Tines of 4.5 mm wire pass upright through a square tube and must be held at any height. We need the piece inside the tube that lets a set screw press on each.

Datum: the first tine's axis, along the tube. The five tines stand at 0, 23.5, 47, 70.5 and 94, on the tube's mid-plane. The tube is 16 mm square inside with a 2 mm wall, so its rear wall is 8 mm behind the tine axes; it is open at 105. Opposite each tine the rear wall has a 3 mm hole for a 2 mm key.

Straps cross the tube at -12 and 59, in 5.5 mm holes on the mid-plane, and must stay free. Each tine needs a grip of about 1 kN against soil drag. Wet soil gets in. One a year.

Threads in the tube's own wall would be the obvious way, but 2 mm holds fewer than three turns of M4. A separate strip bears on the rear wall and spreads the screws' reaction.

I cut it by laser from 5 mm 6061 plate, 110 x 15 mm with 2 mm corners, and tap five M4 holes through it at the tines' pitch. A 2 mm key fits an M4 set screw. The width leaves 0.5 mm each side in the tube. With its back on the rear wall, the front face lies 3 mm behind the mid-plane and so clears the strap holes by 0.25 mm.

A 5 mm long screw touches the tine with 4.25 mm of thread engaged. At 1 kN the thread shears with about 37 MPa. The strip runs 8 mm past the outer tines, which keeps it clear of the first strap and inside the tube's open end.

The model, in build123d:

```python
"""Nut strip. x runs along the tube, with the first tine at x = 95; z = 0 is the back, which lies on the tube's rear wall."""

from collections import namedtuple
from functools import cache
from build123d import *

X, Y, Z = Vector(1, 0, 0), Vector(0, 1, 0), Vector(0, 0, 1)
ON_FLOOR = (Align.CENTER, Align.CENTER, Align.MIN)
PITCH = {2: 0.4, 3: 0.5, 4: 0.7, 5: 0.8, 6: 1, 8: 1.25}
LEAD_IN = 0.4
TINES, TINE_FIRST, TINE_PITCH = 5, 95, 23.5
TINE_X = [TINE_FIRST + k * TINE_PITCH for k in range(TINES)]
NUT_STRIP_T, NUT_STRIP_W, NUT_STRIP_END = 5, 15, 8  # inside the bar; its set screws hold the tines at any depth down to 35
Drilling = namedtuple("Drilling", "at way d depth kind leads", defaults=[0])


def aim(at, z, x=None):
    """The place at a point whose z axis, and as nearly as can be whose x axis, point the given ways."""
    z = Vector(z).normalized()
    x = Vector(x) if x is not None else (Y if abs(z.X) > 0.9 else X)
    return Location(Plane(Vector(at), x - z * x.dot(z), z))


def core(d):
    return round(d - PITCH[d], 1)


def lead_in(at, way, d):
    """Chamfers the mouth of a bore that goes in that way."""
    with Locations(aim(at, way)):
        Cone(d / 2 + LEAD_IN, d / 2 - LEAD_IN, 2 * LEAD_IN, align=ON_FLOOR, mode=Mode.SUBTRACT)


def mouths(hole):
    """Place and way in of each lead-in."""
    return [(Vector(hole.at), hole.way), (Vector(hole.at) + hole.way * hole.depth, -hole.way)][:hole.leads]


def drill(holes):
    """Cuts drilled, reamed and tapped holes into the piece that is being built."""
    for hole in holes:
        with Locations(aim(hole.at, hole.way)):
            Cylinder(hole.d / 2, hole.depth, align=ON_FLOOR, mode=Mode.SUBTRACT)
            if hole.kind == "tapped":
                Cylinder(core(hole.d) / 2, hole.depth + 2 * PITCH[hole.d], align=ON_FLOOR, mode=Mode.SUBTRACT)
            if hole.kind == "sunk":  # ISO 10642 M4
                Cone(4.5, hole.d / 2, 4.5 - hole.d / 2, align=ON_FLOOR, mode=Mode.SUBTRACT)
        for at, way in mouths(hole):
            lead_in(at, way, hole.d)


def outline(points, plane=Plane.XY, corner=0, holes=(), windows=()):
    """A polygon with rounded corners, round holes (x, y, d) and windows (points, corner radius)."""
    with BuildSketch(plane) as sketch:
        for k, (loop, radius) in enumerate([(points, corner), *windows]):
            with BuildSketch(mode=Mode.SUBTRACT if k else Mode.ADD) as shape:
                with BuildLine():
                    Polyline(*loop, close=True)
                make_face()
                if radius:
                    fillet(shape.vertices(), radius)
        for x, y, d in holes:
            with Locations((x, y)):
                Circle(d / 2, mode=Mode.SUBTRACT)
    return sketch.sketch


def oblong(x, y, length, width):
    return [(x + a * length / 2, y + b * width / 2) for a, b in ((-1, -1), (1, -1), (1, 1), (-1, 1))]


NUT_STRIP_HOLES = [Drilling((x, 0, NUT_STRIP_T), -Z, 4, NUT_STRIP_T, "threaded") for x in TINE_X]


@cache
def make_nut_strip():
    with BuildPart() as strip:
        extrude(outline(oblong(TINE_X[TINES // 2], 0, TINE_X[-1] - TINE_X[0] + 2 * NUT_STRIP_END, NUT_STRIP_W), corner=2), NUT_STRIP_T, dir=Z)
        drill(NUT_STRIP_HOLES)
    return strip.part


result = make_nut_strip()
```
